The middle piece of a small universal joint carries four pin ends at right angles, all in one plane.

Requirements:
- The two forks each have ears 18 mm apart inside. A flanged bush in every ear leaves 16.5 mm between the flanges, which are 9 mm across and take the thrust.
- Pins are hardened steel, 4 mm h6. They may reach 13 mm from the centre.
- The forks are already round the piece when the pins go in, from outside.
- End play between the flanges: 0.05 mm at most, without binding.
- Each pin end carries up to 450 N, and the joint bends up to 45° either way.
- The floor of each fork lies 15 mm from the centre.
- The yearly need is 400.

Since the pins come in last, the body is a plain block with two crossing holes. One pin of 26 mm runs right through. Two pins of 10 mm come in from the other sides and stop 1 mm short of it. The holes are reamed to 3.98 mm, so the pins press in.

The block measures 16.48 mm each way, which leaves 0.02 mm of play between the flanges. That is too fine for milling, so the four thrust faces are ground. Forks and bush flanges can vary by more than this play, so 16.48 mm is only the nominal size: each pair of faces is ground 0.02 mm under the gap measured between its own two flanges, and the block then stays with its forks. Chamfers of 3.5 mm on the corners leave each face 9.5 mm wide, just more than a flange.

At 8 mm thick there are 2 mm of C45 above and below each pin. The block stays within 10.5 mm of the centre, so it clears the forks' floors at any bend.

The part in FreeCAD (millimetres):

```python
"""Cross."""

import FreeCAD as App
import Part
from FreeCAD import Vector

PIN_PRESS = 0.02  # the hole of a pressed pin is reamed so much under size
PIN_D = 4
YOKE_GAP = 18
BUSH_FLANGE = 0.75
CROSS_THICK, CROSS_CORNER, CROSS_PLAY = 8, 3.5, 0.02  # a cross is ground to this end play between the flanges of its bushes
CROSS_SIDE = YOKE_GAP - 2 * BUSH_FLANGE - CROSS_PLAY

half = CROSS_SIDE / 2
flat = half - CROSS_CORNER
bottom = -CROSS_THICK / 2
corners = [
    (half, -flat), (half, flat), (flat, half), (-flat, half),
    (-half, flat), (-half, -flat), (-flat, -half), (flat, -half),
]
points = [Vector(x, y, bottom) for x, y in corners]
plan = Part.Face(Part.makePolygon(points + points[:1]))
cross = plan.extrude(Vector(0, 0, CROSS_THICK))

hole_r = (PIN_D - PIN_PRESS) / 2
cross = cross.cut(Part.makeCylinder(hole_r, CROSS_SIDE, Vector(-half, 0, 0), Vector(1, 0, 0)))
cross = cross.cut(Part.makeCylinder(hole_r, CROSS_SIDE, Vector(0, -half, 0), Vector(0, 1, 0)))

result = cross.removeSplitter()
Part.show(result)
```
